At up to 3200 rpm this shaft carries a motor's rotor, a strain wave gear's cam and a brake, while a 19 mm cable tube turns slowly inside it. From its front end at 0, the cam sits on the first 6.5 mm in a 30.02 mm bore and is held by four M2.5 screws on a 25.5 mm circle. A seal lip runs at 21 to 25 mm. Ball bearings 30 × 42 × 7 stand at 27 to 34 and 67.5 to 74.5 mm; the front one is fixed both ways and takes 250 N of thrust. The rotor, with a 32.06 mm bore, is glued on from 39.5 to 61.5 mm. The brake's hub and an encoder ring, both with 29.04 mm bores and a flat, follow from 78.5 mm. At 92 to 96 mm a 17 × 23 × 4 bearing steadies the tube inside the shaft. Motor and brake torque reach 2.5 N m. Three per arm, 2,400 a year.

Torque hardly matters here: 2.5 N m stresses a 30 mm tube to less than 1 MPa. The cable tube and the bearings set the sizes. A 21 mm bore clears the tube by 1 mm all round and leaves 4.5 mm of wall for the M2.5 threads in the front end.

The seal lip would wear a groove in soft steel, so I turn the shaft from 42CrMo4 tube, harden it under the lip and grind the two bearing journals.

The middle is 32 mm across. Its front step is the shoulder for the fixed bearing, and a circlip groove on the other side holds that bearing both ways. A 34 mm collar stops the rotor at the right place while its glue sets.

Behind the rear bearing the shaft steps down to 29 mm, so the brake's hub slides on freely. A flat 0.6 mm deep drives the hub. The rear end is bored to 23.01 mm, in which the tube's bearing can slide.

CAD program (FreeCAD, mm):

```python
"""Large motor shaft. Its front end, the brief's 0, is at z = -60.5; z runs from there toward the brake."""

import math
import FreeCAD as App
import Part
from FreeCAD import Vector

TIGHT = 0.005
PILOT_PLAY = 0.005
FRONT_BEARING, BEARING_WIDTH, TUBE_BEARING_WIDTH = -33.5, 7, 4
SHAFT_SHOULDER = FRONT_BEARING + BEARING_WIDTH
PRELOAD_GAP = 1
CAM_RECESS = 3
CAM_WEB = 2.5
CAM_SCREWS = 4
BRAKE_HEIGHT = 14
SHAFT_FLAT = 0.6
PITCH = 0.45

# Round sizes are radii; z is the joint's axis
nose = 65  # from the port's axis to the output end
spline_proud = 10
cam_screw = 2.5
shaft = 15
shaft_bore = 10.5
stack = 22
stator_front = -21
tube_bearing = 11.5
clip = 1.5  # the shaft's snap ring: thickness, and the depth of its groove
clip_groove = 0.5

gear_front = 8 - nose
spline_front = gear_front - spline_proud
cam_front = spline_front + 1
shaft_front = cam_front + CAM_RECESS + CAM_WEB
cam_bolts = (shaft + shaft_bore) / 2
tail = shaft - 0.5
stator_back = stator_front + stack
rear_bearing = stator_back + 6
casing_back = rear_bearing + BEARING_WIDTH + PRELOAD_GAP + 2
brake_back = casing_back + BRAKE_HEIGHT
shaft_back = brake_back + 6
tube_seat = shaft_back - TUBE_BEARING_WIDTH - 1.5


def chamfered(corners):
    """Corners (radius, height); one with a third number is chamfered by that much."""
    points = []
    for k, (r, z, *cut) in enumerate(corners):
        if not cut:
            points.append((r, z))
            continue
        for other in (corners[k - 1], corners[(k + 1) % len(corners)]):
            share = cut[0] / math.dist((r, z), other[:2])
            points.append((r + (other[0] - r) * share, z + (other[1] - z) * share))
    return points


def section(corners):
    """The half section of a round piece about the z axis."""
    points = [Vector(r, 0, z) for r, z in chamfered(corners)]
    return Part.Face(Part.makePolygon(points + points[:1]))


def revolved(corners):
    return section(corners).revolve(Vector(0, 0, 0), Vector(0, 0, 1), 360)


def ring(inner, outer, low, high):
    return [(inner, low), (outer, low), (outer, high), (inner, high)]


def bolt_circle(radius, z, count):
    """Places on a circle, with z out of the face: down."""
    face = App.Placement(Vector(radius, 0, z), App.Rotation(Vector(1, 0, 0), 180))
    return [App.Placement(Vector(0, 0, 0), App.Rotation(Vector(0, 0, 1), k * 360 / count)) * face for k in range(count)]


def tapped(size, thread):
    """The cutter for a blind tapped hole, which ends in the drill's point."""
    mouth, drill = size / 2, (size - PITCH) / 2
    depth, point = thread + 2 * PITCH, drill * math.tan(math.radians(31))
    return revolved([(0, 0.1), (mouth, 0.1), (mouth, -thread), (drill, -thread), (drill, -depth), (0, -depth - point)])


journal, seat, collar, bore = shaft + TIGHT, shaft + 1, shaft + 2, tube_bearing + PILOT_PLAY
hub, floor = casing_back + 1, tube_seat - 1  # the tube's bearing floats in the bore
shaft_outline = [
    (shaft_bore, shaft_front), (journal, shaft_front, 0.3), (journal, SHAFT_SHOULDER), (seat, SHAFT_SHOULDER, 0.3), (seat, stator_back), (collar, stator_back),
    (collar, stator_back + 3), (seat, stator_back + 3), (seat, rear_bearing), (journal, rear_bearing), (journal, hub), (tail, hub),
    (tail, shaft_back, 0.3), (bore, shaft_back, 0.3), (bore, floor), (shaft_bore, floor),
]
shaft_groove = ring(shaft - clip_groove, shaft + 1, FRONT_BEARING - clip - 0.05, FRONT_BEARING)

body = revolved(shaft_outline).cut(revolved(shaft_groove))

flat = Part.makeBox(shaft, shaft, shaft_back - casing_back, Vector(tail - SHAFT_FLAT, -shaft / 2, hub))
body = body.cut(flat).removeSplitter()  # drives the brake's hub

cutter = tapped(cam_screw, 4.5)
for place in bolt_circle(cam_bolts, shaft_front, CAM_SCREWS):
    body = body.cut(cutter.transformed(place.toMatrix()))

result = body
Part.show(result)
```
